A toy robot's ball head wears a round ear on each side, and one part should serve both. Datum: head centre, x out through the ear, y back.

The head is two shells, radius 25.25 outside and 23.75 inside, that close on y 0 round the ear. Together they leave a round hole on the x axis, 20.6 mm at the outside and 20.7 inside. Ribs in the shells end at x 19.8 and can back the ear from within. The rear shell also has a key rib 1.1 wide at z 0, starting 10.4 mm behind the axis. In the front shell, the visor's seat fills the inside from 10.5 mm ahead of the axis.

Children will pull and twist the ear; it must neither come out nor turn. We need 400,000 a year.

Since the shells close round the ear, it can be trapped without glue or screws. A flange of 11.1 mm radius lies inside the head, 0.75 mm larger all round than the hole. It is 1.05 mm thick and fits between the backing ribs and the shell.

The flange is cut away from 6 mm ahead of the axis, which clears the visor's seat. A 1.4 mm notch at the rear takes the key, so the ear can't turn. Both cuts are symmetrical about the level plane, so the same part fits left and right.

The visible part is a short drum under a dome that ends at x 28, with a narrow land between them. It is moulded in ABS as a cup, which avoids a thick lump that would sink, and it draws straight along its axis. The wall is 1.3 mm in the drum and at the dome's tip, and thins to 1.0 mm in the dome near the land.

The model, in build123d:

```python
"""Ear. A cup along x, with a narrow land round its dome; its flange lies inside the head."""

import math
from build123d import *

DRAFT = 1.0
FIT = 0.1  # between pieces that stay put
EAR_R, EAR_DRUM_X, EAR_TIP_X, EAR_WALL, EAR_LAND = 10.2, 24.5, 28, 1.3, 1.1
EAR_FLANGE_R, EAR_FLANGE_X, EAR_FLANGE_T, EAR_FLAT, EAR_KEY = 11.1, 19.8, 1.05, 6, 1.2


def tan(angle):
    return math.tan(math.radians(angle))


def rod(start, end, d, d_end=None):
    way = Vector(end) - Vector(start)
    plane = Plane(start, z_dir=way)
    plane = Plane(start, x_dir=plane.x_dir.rotate(Axis((0, 0, 0), way), 37), z_dir=way)
    return Solid.make_cylinder(d / 2, way.length, plane) if d_end in (None, d) else Solid.make_cone(d / 2, d_end / 2, way.length, plane)


def slab(u0, u1, v0, v1, r=0):
    with BuildSketch() as outline:
        with Locations(((u0 + u1) / 2, (v0 + v1) / 2)):
            RectangleRounded(abs(u1 - u0), abs(v1 - v0), r) if r else Rectangle(abs(u1 - u0), abs(v1 - v0))
    return outline.sketch


def drawn(outline, plane, wide, narrow, draft):
    """An outline drawn out along a plane's normal, from wide, where it has its size, to narrow."""
    length = abs(narrow - wide)
    solid = Solid.extrude_taper(outline.face(), (0, 0, length), draft) if draft else Solid.extrude(outline.face(), (0, 0, length))
    return (solid if narrow > wide else solid.mirror(Plane.XY)).moved(Location(plane.offset(wide)))


def side_prism(outline, x_wide, x_narrow, draft=DRAFT):
    """An outline in y and z, drawn along x."""
    return drawn(outline, Plane.YZ, x_wide, x_narrow, draft)


foot = EAR_R + (EAR_DRUM_X - EAR_FLANGE_X - EAR_FLANGE_T) * tan(DRAFT) - 0.05
with BuildPart() as ear:
    with BuildSketch():
        with BuildLine():
            rim = EAR_FLANGE_X + EAR_FLANGE_T
            dome = (EAR_DRUM_X + 0.25, EAR_R - EAR_LAND)
            Polyline(dome, (EAR_DRUM_X, EAR_R - 0.05), (rim, foot), (rim, EAR_FLANGE_R), (EAR_FLANGE_X, EAR_FLANGE_R), (EAR_FLANGE_X, foot - EAR_WALL + 0.05), (EAR_DRUM_X - 0.8, EAR_R - EAR_WALL - 0.05))
            TangentArc((EAR_TIP_X, 0), dome, tangent=(0, 1))
            TangentArc((EAR_TIP_X - EAR_WALL, 0), (EAR_DRUM_X - 0.8, EAR_R - EAR_WALL - 0.05), tangent=(0, 1))
            Line((EAR_TIP_X, 0), (EAR_TIP_X - EAR_WALL, 0))
        make_face()
        fillet([v for v in vertices() if EAR_DRUM_X - 1 < v.X < EAR_DRUM_X + 0.1], 0.5)
    revolve(axis=Axis.X)
    with BuildPart(mode=Mode.SUBTRACT):  # the flange clears the visor, and is notched for its key
        add(side_prism(slab(-12, -EAR_FLAT, -12, 12), EAR_FLANGE_X - 1, EAR_FLANGE_X + EAR_FLANGE_T + 1, 0))
        add(side_prism(slab(0, 12, -EAR_KEY / 2 - FIT, EAR_KEY / 2 + FIT), EAR_FLANGE_X - 1, EAR_FLANGE_X + EAR_FLANGE_T + 1, 0))
        add(rod((15, 0, 0), (25, 0, 0), 2 * foot + 0.04), mode=Mode.SUBTRACT)

result = ear.part
```
